- Spacer between a motor and its 711 mm propeller on an octocopter.
- Motor: flat top face 36 mm across, with a 9.96 mm pilot post in the middle and four M3 threads on a 20 mm circle, usable to 6.3 mm deep.
- Propeller: flat hub, 32 mm across and 6 mm thick, on the same post and screws. A 2 mm plate lies on top of the hub; the screws are M3 x 20.
- Over the motor's cap the blades dip up to 2 mm below the hub's underside. Keep at least 4 mm of air there.
- It passes 85 N of lift and 2.8 N m at up to 3,800 rpm, so it must run true.
- Rain and dust.
- 240 a year.

The height follows from two limits. The blades need 2 + 4 = 6 mm at least. The screws pass 2 mm of plate and 6 mm of hub and should still hold well in the motor. At 7 mm the blades clear the cap by at least 5 mm, and 5 mm of thread is engaged, short of the bottom of the hole.

The outside is 28 mm, within both the motor's flat face and the hub. It leaves 2.4 mm of metal outside the screw holes.

The bore is reamed to 10 mm, so the post centres the seat, and the four holes are 3.2 mm for a close fit on the screws. Clamped between flat faces, the seat passes the torque mostly by friction.

I turn it from 6061-T6 bar: faces and bore come out square and true, which keeps the propeller in balance. The outer edges are broken by 0.3 mm, and it is anodised against the rain. The bore and the screw holes are still drawn with sharp edges: these need the same 0.3 mm before anodising, so that no burr tilts the seat.

The part in build123d (millimetres):

```python
"""Propeller seat."""

import math
from build123d import *

PILOT_D = 10
PROP_PCD = 20
PROP_SEAT_D = 28
PROP_SEAT_T = 7
CLOSE_FIT = 3.2


def sin(angle):
    return math.sin(math.radians(angle))


def cos(angle):
    return math.cos(math.radians(angle))


def polar(r, angle):
    return r * cos(angle), r * sin(angle)


PROP_SCREWS = [polar(PROP_PCD / 2, 45 + 90 * k) for k in range(4)]


def outline(rows, plane=Plane.XY):
    """A sketch through corners (u, v) or (u, v, corner radius)."""
    with BuildSketch() as sketch:
        Polygon(*[r[:2] for r in rows], align=None)
        for r in rows:
            if len(r) > 2:
                fillet(sketch.vertices().sort_by_distance(r[:2])[0], r[2])
    return plane * sketch.sketch


def turned(outside, inside):
    """The half section of a round piece, from its outer and inner contour, both running up z."""
    return outline(outside + inside[::-1], Plane.XZ)


PROP_SEAT_OUT = [(PROP_SEAT_D / 2 - 0.3, 0), (PROP_SEAT_D / 2, 0.3), (PROP_SEAT_D / 2, PROP_SEAT_T - 0.3), (PROP_SEAT_D / 2 - 0.3, PROP_SEAT_T)]
PROP_SEAT_IN = [(PILOT_D / 2, 0), (PILOT_D / 2, PROP_SEAT_T)]

with BuildPart() as seat:
    revolve(turned(PROP_SEAT_OUT, PROP_SEAT_IN), Axis.Z)
    with Locations(*PROP_SCREWS):
        Hole(CLOSE_FIT / 2)

result = seat.part
```
